- Links a mill's tilting gear stage to its vertical slide.
- Datum: the tilt axis, seen from the stage; x toward its motor, y down.
- Behind: four guide blocks centred at x −57 and 17, y −12 and 39; M3 holes 25 across × 20 along, 4 deep. Nut holder: M4 at x −32 and −8, y 23 and 37; its lifting screw runs 55 behind the blocks' front faces. Home flag: M3 at x −69 and −59, y 67.
- In front: an aluminium gear case, its seat 8 ahead of the blocks, x −74 to 64, y −32 to 72. Its gear room, 110 across on the axis, must stay closed.
- A column hides the back from x −98 to 27.
- A 6 mm cable leaves the case on the axis and must run to the motor's side.
- Load: 250 N down, 177 ahead of the blocks, and 150 N of own weight, about 100 ahead.
- 200 a year; chips.

The blocks slide freely up and down, so the lifting screw, 55 mm behind their faces, carries the weight. The load makes 250 × 0.232 + 150 × 0.155 = 81 N m. Over the blocks' 51 mm spacing, each upper block is pulled with about 800 N. Only 8 mm are free between blocks and case, so the plate is milled from C45 for stiffness and strong threads, then blackened. It measures 137.5 × 103.5 mm, 0.5 mm short of its seat at two edges.

The cable lies in a 12 mm slot that runs from the axis to the motor's side at 24°. The slot takes the place of one of the sixteen block screws. The upper block there keeps three. Its pull acts midway between the two at opposite corners, so these take about 400 N each; an M3 screw of class 8.8 bears 2.9 kN.

Screws into blocks and nut holder sink below the front face. The closed case goes on afterwards. Two M5 holes at x 57 take screws from behind, beside the column. At x −67.5 the column is in the way, so the plate has M5 threads there for screws from the front. Two 5 mm dowels place the case.

The model, in CadQuery:

```python
"""Y carriage plate. Rides on the guide blocks of the vertical slide (Y) and carries the tilting stage (A); a cable lies in its slot.

x and y are the brief's; z points forward from the stage's front face, so the plate lies from z -50 to -42."""

import cadquery as cq

Y_RANGE = (-113, 90)
DOWEL_GRIP = 0.02
FOOT_H = 15
Y_BLOCK_ACROSS, Y_BLOCK_ALONG = 25, 20  # MGN15C
Y_RAIL_SPAN = 74
Y_BLOCKS_Z = (-39, 12)  # from the A axis
BUFFER_T = 5
Y_SCREW_X = -93
COLUMN_H = 300
MOUNT_H = 25
Y_HOUSING_H = 36
CARRIAGE_T, CARRIAGE_TOP, CARRIAGE_PLAY = 8, -32, 0.5  # a plate let into the A housing's back
A_X = -113
A_Z = 190
STAGE_HALF = 72
STAGE_T = 50
A_REACH = 64
A_FAR = 74
GROOVE_W, GROOVE_ANGLE = 12, 24  # cable way in the carriage plate
FLAG_T = 1
FLAG_EDGE = 5
Y_FLAG_L = 70
Y_FLAG_W = 10
Y_FLAG_FOOT = 32


def grid(xs, ys):
    """Points at all combinations of the coordinates."""
    return [(x, y) for x in xs for y in ys]


def about(middle, span):
    return middle - span / 2, middle + span / 2


def on_stage(places):
    """The machine's (x, z) places in the stage's x and y."""
    return [(A_X - x, A_Z - z) for x, z in places]


COLUMN_TOP = FOOT_H + COLUMN_H
CARRIAGE_FACE = CARRIAGE_T - STAGE_T
Y_HOUSING_END = MOUNT_H + Y_HOUSING_H
Y_NUT_AT = Y_HOUSING_END + BUFFER_T + Y_RANGE[1]
Y_NUT_Z = COLUMN_TOP + MOUNT_H - Y_NUT_AT
Y_FLAG_TOP = A_Z - STAGE_HALF + Y_FLAG_L
Y_FLAG_X = -27.5 + FLAG_T / 2
CLEARANCE = {3: 3.4, 4: 4.5, 5: 5.5, 6: 6.6, 8: 9}
COUNTERBORE = {3: 6.2, 4: 7.5, 5: 9.5, 6: 11, 8: 14}

Y_BLOCK_SEATS = [
    (x, y)
    for x, y in on_stage(
        grid(
            [x for rail in about(Y_SCREW_X, Y_RAIL_SPAN) for x in about(rail, Y_BLOCK_ACROSS)],
            [z for block in Y_BLOCKS_Z for z in about(A_Z + block, Y_BLOCK_ALONG)],
        )
    )
    if (x**2 + y**2) ** 0.5 > GROOVE_W
]
CARRIAGE_SCREWS = grid((57,), (-22, 42))
A_HOUSING_SCREWS = grid((-67.5,), [-z for z in Y_BLOCKS_Z])
Y_HOLDER_SCREWS = on_stage(grid(about(Y_SCREW_X, 24), (Y_NUT_Z - 17, Y_NUT_Z - 31)))
Y_FLAG_SCREWS = on_stage(
    grid(
        (Y_FLAG_X + FLAG_EDGE - Y_FLAG_FOOT, Y_FLAG_X + 3 * FLAG_EDGE - Y_FLAG_FOOT),
        (Y_FLAG_TOP - Y_FLAG_L + Y_FLAG_W / 2,),
    )
)
LARGE_DOWEL = (5, 14)
CARRIAGE_DOWELS = grid((-46, 48), (62,))

groove = (
    cq.Workplane("XY", origin=(0, 0, -STAGE_T))
    .transformed(rotate=(0, 0, GROOVE_ANGLE))
    .center(A_REACH, 0)
    .slot2D(2 * A_REACH + GROOVE_W, GROOVE_W)
    .extrude(CARRIAGE_T)
)

plate = (
    cq.Workplane("XY", origin=(-A_FAR, CARRIAGE_TOP + CARRIAGE_PLAY, -STAGE_T))
    .rect(A_FAR + A_REACH - CARRIAGE_PLAY, STAGE_HALF - CARRIAGE_TOP - CARRIAGE_PLAY, centered=False)
    .extrude(CARRIAGE_T)
    .cut(groove)
)

plate = (
    plate.copyWorkplane(cq.Workplane("XY", origin=(0, 0, CARRIAGE_FACE)))
    .pushPoints(Y_BLOCK_SEATS)
    .cboreHole(CLEARANCE[3], COUNTERBORE[3], CARRIAGE_T - 4.5)
    .pushPoints(Y_HOLDER_SCREWS)
    .cboreHole(CLEARANCE[4], COUNTERBORE[4], CARRIAGE_T - 3.5)
    .pushPoints(CARRIAGE_SCREWS)
    .hole(CLEARANCE[5])
    .pushPoints(A_HOUSING_SCREWS)
    .hole(5)
    .pushPoints(Y_FLAG_SCREWS)
    .hole(3)
    .pushPoints(CARRIAGE_DOWELS)
    .hole(LARGE_DOWEL[0] - DOWEL_GRIP)
)

result = plate
```
